A steering servo inside a boat moves a tiller outside through a pushrod. An M5 stainless stud joins its two rod ends; this part surrounds the stud.

- Ball centres are 195 mm apart, and each rod end's face lies 27 mm from its ball.
- At the outboard end a rubber washer, 5 × 9 × 3 mm, is squeezed to 2.5 mm between this part and the rod end, to keep water out of the hull.
- A bellows made for an 8 mm rod must seal on the outside.
- The servo peaks at 12 N m on a 36 mm arm, swung up to 35°; the rod then lies up to 4° askew.
- Salt water outboard.
- 10 a year.

At full swing, with the rod askew, the arm's lever is down to 36 × cos 39° = 28 mm, so the rod sees 12 / 0.028 = 429 N. The stud alone would buckle at about 715 N, which is a thin margin for a rod that gets knocked. The tube is there to keep it straight.

Stock tube of 7.94 mm with a 1.2 mm wall suits the bellows and leaves 0.27 mm round the stud, so the stud can hardly bow before the tube supports it. The tube's own buckling load over 195 mm is about 2.7 kN.

Its length follows from the stack: 195 − 2 × 27 − 2.5 = 138.5 mm. Screwing up the rod ends then squeezes the washer by 0.5 mm. The ends are sawn square so that the washer seals all round. Anodised 6061-T6 stands the salt water.

The model, in build123d:

```python
"""Pushrod tube."""

from build123d import *

UP = (Align.CENTER, Align.CENTER, Align.MIN)
LEG_Y = 895
ROD_END_REACH = 27
ROD_TUBE_D, ROD_TUBE_WALL = 7.938, 1.2
PUSH_SEAL_SQUEEZED = 2.5
SERVO_Y = 700


def bore(holes):
    """Cuts these holes in the piece that is being built."""
    cuts = []
    for h in holes:
        mouth = Plane(h["at"], z_dir=h["along"]).offset(-h.get("clear", 0))
        cuts.append(Solid.make_cylinder(h.get("ream", h["d"]) / 2, h["depth"] + h.get("clear", 0), mouth))
        if "tap" in h:
            cuts[-1] += Solid.make_cylinder(h["tap"] / 2, h["depth"] if h["through"] else h["tap_depth"], mouth)
        if "countersink" in h:
            cuts[-1] += Solid.make_cone(h["countersink"] / 2, 0, h["countersink"] / 2, mouth)
    if cuts:
        add(cuts, mode=Mode.SUBTRACT)


PUSH_L = LEG_Y - SERVO_Y
PUSH_TUBE_L = PUSH_L - 2 * ROD_END_REACH - PUSH_SEAL_SQUEEZED
d = ROD_TUBE_D
wall = ROD_TUBE_WALL
length = PUSH_TUBE_L
holes = ()

with BuildPart() as tube:
    Cylinder(d / 2, length, align=UP)
    Cylinder(d / 2 - wall, length, align=UP, mode=Mode.SUBTRACT)
    bore(holes)

result = tube.part
```
